- Two jobs: it keeps balls of up to 20 mm in a toy loader's scoop, and it is the stop on which the lowered scoop rests.
- Datum: the lower edge of its rear face; distances run up the plate, which leans 25° back from upright. The scoop's floor lies 1.3 mm below the datum.
- The arms at its ends are 77 mm apart inside and 3 thick. Each has slots 5.3 x 3.3, centred 2.5 and 14 up.
- The robot's two side walls, 3 thick and centred 31.5 either side of the middle, meet the rear face from 12.6 to 17.8 up. Together they press with up to 2 N.
- Indoor use; 2,000 a year.

As a stop, the plate needs a flat rear face that reaches well past 12.6 mm. At 16.5 mm high it gives each wall 3.9 mm of contact. As a scoop back, that height puts the top edge about 16 mm above the scoop's floor, over the centre of a 20 mm ball.

It is 3 mm acrylic, laser-cut. The walls press only 7 mm inside the arms. If one takes the whole 2 N, the bending is 2 x 7 = 14 N mm, or 0.6 MPa on a section of 16.5 x 3 mm.

A 5 mm tab at each end of the height, flush with the edges, spreads the hold as far as the plate allows and stops it from turning in the arms. The body is 76.7 mm wide, and the tabs have 0.3 mm of play and chamfered corners.

The model, in FreeCAD:

```python
"""Scoop back."""

import FreeCAD as App
import Part
from FreeCAD import Vector

T = 3
PLAY = 0.3  # of a tab in its slot and a plate between its cheeks
LEAD_IN = 0.4  # chamfer of tabs
SCOOP_PILLARS = (35, 30, 12)
SCOOP_WIDE = sum(SCOOP_PILLARS)
BOARD_HIGH = 16.5
BOARD_TAB = 5
BOARD_TABS = (BOARD_TAB / 2, BOARD_HIGH - BOARD_TAB / 2)


def cross_plate(wide, start, end, tabs, length):
    """A plate between two cheeks, with its tabs."""
    x = wide / 2 + T
    y = length / 2
    c = LEAD_IN
    outline = [
        (-x + c, -y), (x - c, -y), (x, -y + c), (x, y - c),
        (x - c, y), (-x + c, y), (-x, y - c), (-x, -y + c),
    ]
    strips = []
    for tab in tabs:
        points = [Vector(px, tab + py, 0) for px, py in outline]
        face = Part.Face(Part.makePolygon(points + points[:1]))
        strips.append(face.extrude(Vector(0, 0, T)))
    body = Part.makeBox(wide - PLAY, end - start, T, Vector(-(wide - PLAY) / 2, start, 0))
    return body.multiFuse(strips).removeSplitter()


plate = cross_plate(SCOOP_WIDE, 0, BOARD_HIGH, BOARD_TABS, BOARD_TAB)

result = plate
Part.show(result)
```
